This is the front wall of a cave rover's body, one a year, closing an opening 208 x 112 mm between posts and rails with slots 5 mm wide and 6.3 mm deep, which it shares with foam squeezed to 2 mm; all positions are from the opening's middle, seen from outside, x right and y up. Behind it sits a night camera, with its lens at 0, 9, which stands 6 mm out of the wall, and two 19 mm lamps 27.5 mm to either side, on a carrier with 3 mm screws at x 51.5 and 70.5, y −23 and 36; four 5 mm lamps shine through at x ±13 and ±27, y 48. A small arm is bolted on with M3 screws at x −96.5 and −77.5, y −8 and 28, its leads and an 11 mm flat cable, 16 mm wide at its ends, enter between arm and camera beside a 6 mm locating tongue, and a sensor plug needs 6.5 mm at 84, −4.

Everything here is a hole in a flat sheet, so one job on a router makes it from 3 mm ABS, with no drilling jig. A laser would melt the edges and drive hydrogen cyanide out of the ABS. The router leaves the cable slot's corners round, so the lower left one, where the tongue stands with 0.2 mm of play, is filed square. The sheet is 219 x 123 mm and reaches 5.5 mm into the slots. Its corners are notched 5.8 mm.

The camera looks through an open window of 88 x 40 mm, centred at 0, 11. It leaves 7 mm beside each infrared lamp. A clear pane would keep spray out, but it would have to stand more than 6 mm in front of the wall to clear the lens, and it could throw the lamps' light back into the lens.

The arm's leads get a slot 19 mm wide and 74 mm high, from x −70 to −51. Beside the 6 mm tongue this leaves 13 mm for the 11 mm flat cable, whose 16 mm ends go through on edge. The slot keeps 7 mm of sheet to the window and nearly 6 mm to the arm's nearest screw holes.

Screw holes are 3.4 mm, the blue lamps' holes 5.4 mm and the sensor lead's hole 6.5 mm.

The model, in build123d:

```python
"""Front panel."""

from build123d import *

RAIL = 20  # slotted profile 20 x 20, slot 5
SLOT = 5
HALF_W, HALF_L, FRAME_H = 124, 188, 152  # over the rails
FRAME_Z = 72  # underside of the rails
MID_Z = FRAME_Z + FRAME_H / 2
CROSS_RAIL = 2 * (HALF_W - RAIL)
WALL_H = FRAME_H - 2 * RAIL
PANEL, PANEL_LAP, PANEL_NOTCH = 3, 5.5, 5.8  # thickness, depth in the slots, notch at each corner
PANEL_IN = (RAIL - SLOT) / 2 + PANEL  # from the frame's outside to a panel's inner face
WINDOW_W, WINDOW_H, WINDOW_Z = 88, 40, 159
LAMPS_X, LAMP_Z = (-27, -13, 13, 27), 196
CARRIER_X, CARRIER_Z, CARRIER_PITCH = 61, 154.5, (19, 59)  # four screws beside the window
ARM_SLOT_X, ARM_SLOT_Z = (-70, -51), (106, 180)
LEAD_HOLE, LEAD_Z = 6.5, 144  # a four-way JST SH plug passes
END_LEAD_X = 84
ARM_X, SHOULDER_OUT, SHOULDER_Z = -91.5, 45, 166
SHOULDER_Y = -HALF_L + PANEL_IN - PANEL - SHOULDER_OUT
BASE_T = 4
PCB = 1.6
LAMP_BACK = 6.1
LED_UP = 1.5
X, Y, Z = Vector(1, 0, 0), Vector(0, 1, 0), Vector(0, 0, 1)


def at(point, z=Z, x=None):
    """A place whose z points the given way."""
    return Location(Plane(origin=point, z_dir=z, x_dir=x or (Y if abs(z.X) > 0.9 else X)))


def grid(pitch, centre=(0, 0)):
    return [(centre[0] + i * pitch[0] / 2, centre[1] + j * pitch[1] / 2) for i in (-1, 1) for j in (-1, 1)]


FRONT = at((0, PANEL_IN - HALF_L, MID_Z), -Y)
CARRIER = FRONT * Pos(0, WINDOW_Z - MID_Z, 0)
CARRIER_HOLES = [Pos(x, y, PANEL) for x, y in grid(CARRIER_PITCH, (CARRIER_X, CARRIER_Z - WINDOW_Z))]
ON_CARRIER_LAMPS = Pos(0, LAMP_Z - WINDOW_Z, -LAMP_BACK)
LAMPS = CARRIER * ON_CARRIER_LAMPS
LEDS = [LAMPS * Pos(x, 0, PCB + LED_UP) for x in LAMPS_X]
ARM = Location((ARM_X, SHOULDER_Y, SHOULDER_Z), (0, 0, -90))
BASE_HOLES = [at((BASE_T - SHOULDER_OUT, y, z), X) for y in (-5, 14) for z in (10, -26)]


def panel_outline(width, height, inset=0):
    """A panel for this opening between the rails, with its corners notched for the posts and the frame screws."""
    size = width + 2 * (PANEL_LAP - inset), height + 2 * (PANEL_LAP - inset)
    with BuildSketch() as outline:
        Rectangle(*size)
        with Locations(*grid(size)):
            Rectangle(2 * PANEL_NOTCH, 2 * PANEL_NOTCH, mode=Mode.SUBTRACT)
    return outline.sketch


def panel(outline, rounds=(), windows=()):
    """rounds: (diameter, centres); windows: (size, centre)."""
    with BuildPart() as sheet:
        with BuildSketch():
            add(outline)
            for d, centres in rounds:
                with Locations(*centres):
                    Circle(d / 2, mode=Mode.SUBTRACT)
            for size, centre in windows:
                with Locations(centre):
                    Rectangle(*size, mode=Mode.SUBTRACT)
        extrude(amount=PANEL)
    return sheet.part


def seen_on(face, places):
    return [tuple((face.inverse() * p).position)[:2] for p in places]


screws = seen_on(FRONT, [CARRIER * p for p in CARRIER_HOLES] + [ARM * p for p in BASE_HOLES])
slot = (ARM_SLOT_X[1] - ARM_SLOT_X[0], ARM_SLOT_Z[1] - ARM_SLOT_Z[0]), (sum(ARM_SLOT_X) / 2, sum(ARM_SLOT_Z) / 2 - MID_Z)
rounds = [(3.4, screws), (5.4, seen_on(FRONT, LEDS)), (LEAD_HOLE, [(END_LEAD_X, LEAD_Z - MID_Z)])]

result = panel(panel_outline(CROSS_RAIL, WALL_H), rounds, [((WINDOW_W, WINDOW_H), (0, WINDOW_Z - MID_Z)), slot])
```
